Cover the top half of a pool-floor robot and carry what hangs in it. Origin: floor, centre line; x runs to the tail; positions are (x, ±y, z) in mm.
- Hull: rim from x −186.5 to 198, 241 wide, at z = 50 − 0.048x; 3.5 mm screws at (−138, 62, 92), (−65, 96, 100), (25, 96, 100), (168, 62, 84).
- Deck: 194 × 97 from x −45.5, top at z = 161.5 − 0.06x; 6.6 mm bosses, ending at (−14, 37.5, 152.3), (118, 33, 144.4).
- Handle: 7.2 mm bosses at (143, 81, 117), (161, 82, 104); the rear screws pull up with 108 N each.
- Sealed pod: flange top z 135, screws at x −39 and 49, y 55.
- Duct mouths: x = 5 ± 175.6, rims z 133.1, with 76 mm flaps that swing outward.
- Wheels: 105 × 28 at (110, 126, 52.5).
- To be held down: ballast, top z 63.8 at (−20, 95); axle nuts in pockets, top z 59 at (110, 97.5).

Sun, chlorinated water. 50,000 a year.

The shell lives in sun and pool water and has many fixing points at set heights, so it is one injection moulding in ASA. The skin is 2.8 mm thick, and 2.2 mm at the hoods over the two duct mouths. Those mouths are cut from the roof down to their sills at z 96.5, so the mould's upper half shapes them from above; all opens up and down, without slides.

Posts reach down to the hull's and the pod's screws. The pod's posts end in 1.2 mm spigots that locate it. Deck and handle bosses sit in cups, screwed from below. At a rear handle screw, 108 N under a 6.6 mm head round a 3.9 mm hole gives 4.9 N/mm².

Thin ribs end 0.3 mm above the ballast and the nut pockets, so both stay shut in without screws. At the rim a half-thickness lap, 4.3 mm deep, takes the hull's edge. The wheel arches clear the tyres by at least 3 mm. Hoods are notched at the top so that the flaps can swing.

The model, in build123d:

```python
"""Shell."""

import math
from collections import namedtuple
from functools import cache
from build123d import *

WALL = 2.8
DRAFT = 1.0
RIB_DRAFT = 0.6
PIN_DRAFT = 0.55
FILLET, RIB_FILLET, TIGHT_FILLET = WALL / 2, 1, 0.7  # inside corners between walls, at ribs and thin walls, and where another piece lies close
GAP = 0.3
Screw = namedtuple("Screw", "d head high pilot clear boss")
SMALL = Screw(2.9, 5.5, 2.4, 2.3, 3.3, 6.6)
LARGE = Screw(3.5, 6.6, 2.9, 2.8, 3.9, 8.0)
Row = namedtuple("Row", "nose tail half nose_run tail_run nose_full tail_full z fall")
DECK = Row(-46.5, 150, 49.5, 44, 46, 0.72, 0.68, 161.5, 0.06)
COVE_TOP = Row(-57, 158.5, 58.5, 50, 50, 0.69, 0.7, 152.6, 0.068)
CREASE = Row(-72, 170, 70, 60, 56, 0.67, 0.73, 147.4, 0.075)
DOME_MID = Row(-113, 177, 93.5, 98, 68, 0.67, 0.73, 126, 0.064)
DOME_FOOT = Row(-153, 181, 112.3, 128, 78, 0.73, 0.72, 101.8, 0.054)
LEDGE = Row(-156, 184, 115.3, 130, 81, 0.74, 0.72, 101.8, 0.054)
SHOULDER = Row(-185.2, 196.8, 119.3, 125, 87, 0.66, 0.73, 84.5, 0.042)
SEAM = Row(-186.5, 198, 120.5, 126, 88, 0.66, 0.73, 50, 0.048)
FLOOR = Row(-164, 183, 111, 130, 78, 0.7, 0.73, 11, 0)
BROW = SEAM._replace(z=152, fall=0.3)
LAP = 4
FENDER = {64: [(54, 92), (63, 121), (88, 136), (126, 134.5), (158, 119), (176, 76)],
          114.5: [(52, 94), (78, 102), (106, 112), (135, 116.3), (165, 108), (202, 84)],
          124: [(56, 80), (82, 89), (109, 99), (137, 103), (167, 95), (204, 72)]}
ARCH = [(49.2, 46), (54, 69.5), (64, 87.5), (77.5, 99), (98, 107), (121, 110), (145, 107.5), (185, 93)]
BAY_X, BAY_Y = 48.7, 105  # front and inner wall of the wheel bays, at the floor
SHOULDER_CORNERS = [(-150, 88, 89), (192, 40, 75), (179, 83, 91), (155, 103, 111)]  # at nose and tail, and under a fender's lip
HOOD_CORNERS, LEDGE_CORNER = [(-173, 43, 113), (183, 43, 109), (-161, 40, 133)], (22, 113, 98)
MID_X = 5
HOOD = [(183, 48.7, 43.5, 136), (165, 48, 41.7, 135), (140, 47, 37, 133), (60, 45, 36.5, 131)]  # out, half width at the foot, at the shoulder, its height
HOOD_WALL, HOOD_FOOT, HOOD_TOP = 2.2, 80, 152
MOUTH_OUT, MOUTH_TOP, REAR_TOP, SILL_Z, MOUTH_EDGE = 179.5, 135.5, 136.8, 96.5, 1.3
SCOOP_OUT, SCOOP_ANGLE, SCOOP_R = 145, 36, 30
FLAP_HALF = 38
FLAP_ROLL = 4.2
PIVOT_OUT = 173.6
NOTCH_GAP = 1.2
ROOF_Z = MOUTH_TOP - HOOD_WALL
SEAT_HALF = 42.3
DECK_T, DECK_BOSS = 2.5, 7.5
DECK_SCREWS = [(x, side * y) for x, y in ((-14, 37.5), (118, 33)) for side in (-1, 1)]
HANDLE_SCREWS = [(143, 81, 117), (161, 82, 104)]  # x, y, height of the seat
HANDLE_BOSS = 7.1
WHEEL_X = 110
WHEEL_R = 52.5
AXLE_SEAT = BAY_Y - WALL - 0.2
NUT_Y = AXLE_SEAT - 4.5
NUT_TOP = WHEEL_R + 6.5
BALLAST_X = -20
BALLAST_Y = 95
BALLAST = (60, 6, 50)
BALLAST_RIBS = (-12, 12)
HULL_SCREWS = [(x, side * y, z) for x, y, z in ((-138, 62, 92), (-65, 96, 100), (25, 96, 100), (168, 62, 84)) for side in (-1, 1)]
POD_TOP = 135
POD_SCREWS = [(end * 44, side * 55) for end in (-1, 1) for side in (-1, 1)]
POD_SPIGOT = 1.2
ENDS = [Rot(0, 0, 180), Rot(0, 0, 0)]  # front, rear
POD = Pos(MID_X, 0, 0)


def drafted(outline, z0, z1, draft):
    """The outline stands at z0 and narrows toward z1."""
    with BuildPart() as feature:
        extrude(outline, amount=abs(z1 - z0), dir=(0, 0, 1), taper=draft)
    return Pos(0, 0, z0) * (feature.part if z1 > z0 else feature.part.mirror(Plane.XY))


def slab(length, width, radius, z0, z1, draft=DRAFT):
    with BuildSketch() as outline:
        RectangleRounded(length, width, radius) if radius else Rectangle(length, width)
    return drafted(outline.sketch, z0, z1, draft)


def corners_at(shape, *spots):
    """The edges whose middles lie nearest to these spots, and to their mirror images."""
    edges = shape.edges()
    return [min(edges, key=lambda e: (e @ 0.5 - Vector(x, side * y, z)).length) for x, y, z in spots for side in (-1, 1)]


def blended(wall, feature, radius):
    """The two as one, with a round root where they meet."""
    with BuildPart() as both:
        add(wall)
        add(feature)
        fillet(both.edges(Select.NEW), radius)
    return both.part


def turned(points):
    """A body of revolution about z through the points (r, z)."""
    with BuildPart() as feature:
        with BuildSketch(Plane.XZ):
            Polygon(*points, align=None)
        revolve(axis=Axis.Z)
    return feature.part


def peg(d, z0, z1, draft=DRAFT, lead=0.0):
    """d across at z0 and narrower toward z1. As a hole it takes a lead-in at z0."""
    way, tip = math.copysign(1, z1 - z0), d / 2 - abs(z1 - z0) * slope(draft)
    mouth = [(d / 2 + lead, z0), (d / 2, z0 + way * lead)] if lead else [(d / 2, z0)]
    return turned([(0, z0), *mouth, (tip, z1), (0, z1)])


def pilot(screw, z0, z1, brittle=False):
    """It is wider in polycarbonate and in glass-filled plastics."""
    return peg(screw.pilot + (0.3 if brittle else 0.1), z0, z1, PIN_DRAFT, lead=0.4)


def slope(angle):
    return math.tan(math.radians(angle))


def both_sides(shape):
    return [shape, shape.mirror(Plane.XZ)]


def mix(a, b, share):
    return Row(*(u + (v - u) * share for u, v in zip(a, b)))


def height(row, x):
    return row.z - row.fall * x


def plan(row, inset=0.0, drop=0.0, tail_inset=None):
    nose, tail, half = row.nose + inset, row.tail - (tail_inset or inset), row.half - inset
    front, back = row.nose + row.nose_run, row.tail - row.tail_run
    runs = [[(nose, 0), (nose, half * row.nose_full), (front + (nose - front) * row.nose_full, half), (front, half)],
            [(front, half), (back, half)],
            [(back, half), (back + (tail - back) * row.tail_full, half), (tail, half * row.tail_full), (tail, 0)]]
    with BuildLine() as line:
        for side in (-1, 1):
            for run in runs:
                points = [(x, side * y, height(row, x) - drop) for x, y in run]
                Bezier(*points) if len(run) > 2 else Line(*points)
    return Face(line.wire())


def hood(t, scooped):
    with BuildPart() as feature:
        for out, foot, half, z in HOOD:
            lean, rise = (foot - half) / (z - HOOD_FOOT), (HOOD_TOP - t - z) * 0.75
            with BuildSketch(Plane.YZ.offset(out)):
                with BuildLine():
                    Polyline((half - t, z), (foot - t, HOOD_FOOT - 2 * t), (t - foot, HOOD_FOOT - 2 * t), (t - half, z))
                    for side in (-1, 1):
                        Bezier([(side * y, h) for y, h in ((half - t, z), (half - t - lean * rise, z + rise), ((half - t) * 0.6, HOOD_TOP - t), (0, HOOD_TOP - t))])
                make_face()
        loft()
        top, knee = (MOUTH_TOP if scooped else REAR_TOP) - t, SCOOP_OUT - t / 3
        ramp = [(knee, top), (knee - 35, top + 35 * slope(SCOOP_ANGLE)), (65, top + 35 * slope(SCOOP_ANGLE))] if scooped else [(65, top)]
        with BuildSketch(Plane.XZ) as side_view:
            Polygon((65, 70), (MOUTH_OUT + 1.5 - t, 70), (MOUTH_OUT - t, top), *ramp, align=None)
            if scooped:
                fillet(side_view.vertices().sort_by_distance((knee, top))[0], SCOOP_R + t)
            if not t:
                fillet(side_view.vertices().sort_by_distance((MOUTH_OUT, top))[0], 2 * MOUTH_EDGE)
        extrude(amount=60, both=True, mode=Mode.INTERSECT)
        if not t:
            fillet([e for e in feature.edges() if (e @ 0.5).X > MOUTH_OUT - 1 and HOOD_FOOT + 1 < (e @ 0.5).Z < MOUTH_TOP - 5], MOUTH_EDGE)
    return feature.part


def fender(t):
    with BuildPart() as feature:
        for (y, profile), inward in zip(FENDER.items(), (0, 0.6, 0.6)):
            with BuildSketch(Plane.XZ.offset(y - t * inward)):
                with BuildLine():
                    crest = Spline([(x + t * shift, z - t * 1.05) for (x, z), shift in zip(profile, (0.7, 0.5, 0.3, 0, -0.4, -0.5))])
                    Polyline(crest @ 0, ((crest @ 0).X, 60), ((crest @ 1).X, 60), crest @ 1)
                make_face()
        loft(ruled=True)
        # Its bevelled lip follows the tail's outline
        loft([plan(BROW, -8, 110), plan(BROW, -8, 10 + 1.6 * t), plan(BROW, 32, 1.6 * t - 40)], ruled=True, mode=Mode.INTERSECT)
    return feature.part


@cache
def shell_skin(t):
    band_foot = mix(SHOULDER, LEDGE, -0.5)
    crease = plan(CREASE, 0.4 * t, 0.95 * t, 0.8 * t)
    with BuildPart() as skin:
        loft([plan(band_foot._replace(z=30), t), plan(band_foot, 0.9 * t, 0.5 * t), plan(LEDGE, 0.8 * t, t)], ruled=True)
        loft([plan(DOME_FOOT, 0.5 * t, t, 0.9 * t), plan(DOME_MID, 0.65 * t, 0.8 * t, t), crease])
        loft([crease, plan(COVE_TOP, 0.45 * t, t), plan(DECK, -0.5 * t, 1.7 * t)])
        for end, scooped in zip(ENDS, (True, False)):
            add(POD * end * hood(t * HOOD_WALL / WALL, scooped))
        add(both_sides(fender(t)))
        loft([plan(SEAM, t, t), plan(mix(SEAM, SHOULDER, 4), t)], mode=Mode.INTERSECT)
    return skin.part


def wheel_bay(grow=0.0):
    """The room for the near wheel, open downward and outward."""
    return Pos(BAY_X + 110, -BAY_Y - 50, 0) * slab(220 + 2 * grow, 100 + 2 * grow, 5 + grow, 0, 140, 0.8)


def wheel_arch(grow=0.0):
    with BuildPart() as feature:
        with BuildSketch(Plane.XZ.offset(95)):
            with BuildLine():
                curve = Spline([(x - grow, z + grow) for x, z in ARCH])
                Polyline(curve @ 0, (ARCH[0][0] - 4, 20), (ARCH[-1][0], 20), curve @ 1)
            make_face()
        extrude(amount=70)
        add(Pos(-1, 0, 0) * wheel_bay(grow), mode=Mode.INTERSECT)
    return feature.part


def flap_notch(grow=0.0):
    return Pos(PIVOT_OUT - FLAP_ROLL - NOTCH_GAP / 2 + 8.5, 0, 0) * slab(17, 2 * (FLAP_HALF + NOTCH_GAP + grow), 0, MOUTH_TOP + 5, SILL_Z - grow, PIN_DRAFT)


def deck_seat(x):
    """Height of the end of a deck boss."""
    return round(height(DECK, x) - DECK_T - DECK_BOSS, 1)


@cache
def make_shell():
    ballast_top, spigot = FLOOR.z + WALL + BALLAST[2] + GAP, POD_TOP - POD_SPIGOT
    with BuildPart(mode=Mode.PRIVATE) as room:
        add(shell_skin(WALL))
        fillet(corners_at(room.part, *SHOULDER_CORNERS), FILLET)
        fillet(corners_at(room.part, *HOOD_CORNERS, LEDGE_CORNER), TIGHT_FILLET)
        # Ribs, bosses and cups under the skin
        for rib in [Pos(BALLAST_X + x, side * (BALLAST_Y + 12), 0) for x in BALLAST_RIBS for side in (-1, 1)]:
            add(rib * slab(2.8, 34, 0, ballast_top + 65, ballast_top, RIB_DRAFT), mode=Mode.SUBTRACT)
            fillet(room.edges(Select.NEW), TIGHT_FILLET)
        add([Pos(x, y, 0) * (peg(LARGE.boss + 0.6, z + 38, z, 0.75) - pilot(LARGE, z, z + 38)) for x, y, z in HULL_SCREWS], mode=Mode.SUBTRACT)
        add([POD * Pos(x, y, 0) * (peg(LARGE.boss, POD_TOP + 22, spigot) - pilot(LARGE, spigot, POD_TOP + 22)) for x, y in POD_SCREWS], mode=Mode.SUBTRACT)
        add([Pos(x, y, 0) * peg(SMALL.boss + 5, deck_seat(x) + 10, deck_seat(x) - 2) for x, y in DECK_SCREWS], mode=Mode.SUBTRACT)
        for cup in [Pos(x, side * y, 0) * peg(HANDLE_BOSS + 5.6, z + 16, z - 2.5) for x, y, z in HANDLE_SCREWS for side in (-1, 1)]:
            add(cup, mode=Mode.SUBTRACT)
            fillet(room.edges(Select.NEW), RIB_FILLET)
        # A cross rib shuts each axle nut's pocket
        with Locations((WHEEL_X, -NUT_Y), (WHEEL_X, NUT_Y)):
            add(blended(*[slab(*plan_size, 0, NUT_TOP + 68, NUT_TOP + GAP, PIN_DRAFT) for plan_size in ((2.8, 9.2), (10, 2.8))], TIGHT_FILLET), mode=Mode.SUBTRACT)
        # A pad brings the rear hood's roof down to the duct's rim, as low as the front one
        add(POD * Pos(PIVOT_OUT - 3.5, 0, 0) * slab(19, 2 * SEAT_HALF, 0, REAR_TOP, ROOF_Z), mode=Mode.SUBTRACT)
    with BuildPart(mode=Mode.PRIVATE) as opening:
        loft([plan(DECK, 4, 8), plan(DECK, 4, -1)])
        with Locations(*[(x, y + math.copysign(8, y)) for x, y in DECK_SCREWS]):
            add(slab(14, 30, 6.9, 130, 170, 0), mode=Mode.SUBTRACT)
    with BuildPart() as shell:
        add(shell_skin(0))
        add(room.part, mode=Mode.SUBTRACT)
        # Lap for the hull, seat for the deck
        loft([plan(SEAM, WALL / 2 - 0.1, 1), plan(SEAM, WALL / 2 + 0.15, -LAP - GAP)], mode=Mode.SUBTRACT)
        loft([plan(DECK, 0.8, DECK_T), plan(DECK, 0.6, -1)], mode=Mode.SUBTRACT)
        add(opening.part, mode=Mode.SUBTRACT)
        add(both_sides(wheel_arch()), mode=Mode.SUBTRACT)
        add([POD * end * flap_notch() for end in ENDS], mode=Mode.SUBTRACT)
        # Cups for the bosses of deck and handle
        for x, y in DECK_SCREWS:
            with Locations((x, y)):
                add([peg(SMALL.boss + 1, deck_seat(x) + 12, deck_seat(x)), peg(SMALL.clear, deck_seat(x) + 1, deck_seat(x) - 3, 0)], mode=Mode.SUBTRACT)
        for x, y, z in HANDLE_SCREWS:
            with Locations((x, y), (x, -y)):
                add([peg(HANDLE_BOSS + 1.1, z + 16, z), peg(LARGE.clear, z + 1, z - 4, 0)], mode=Mode.SUBTRACT)
    return shell.part


result = make_shell()
```
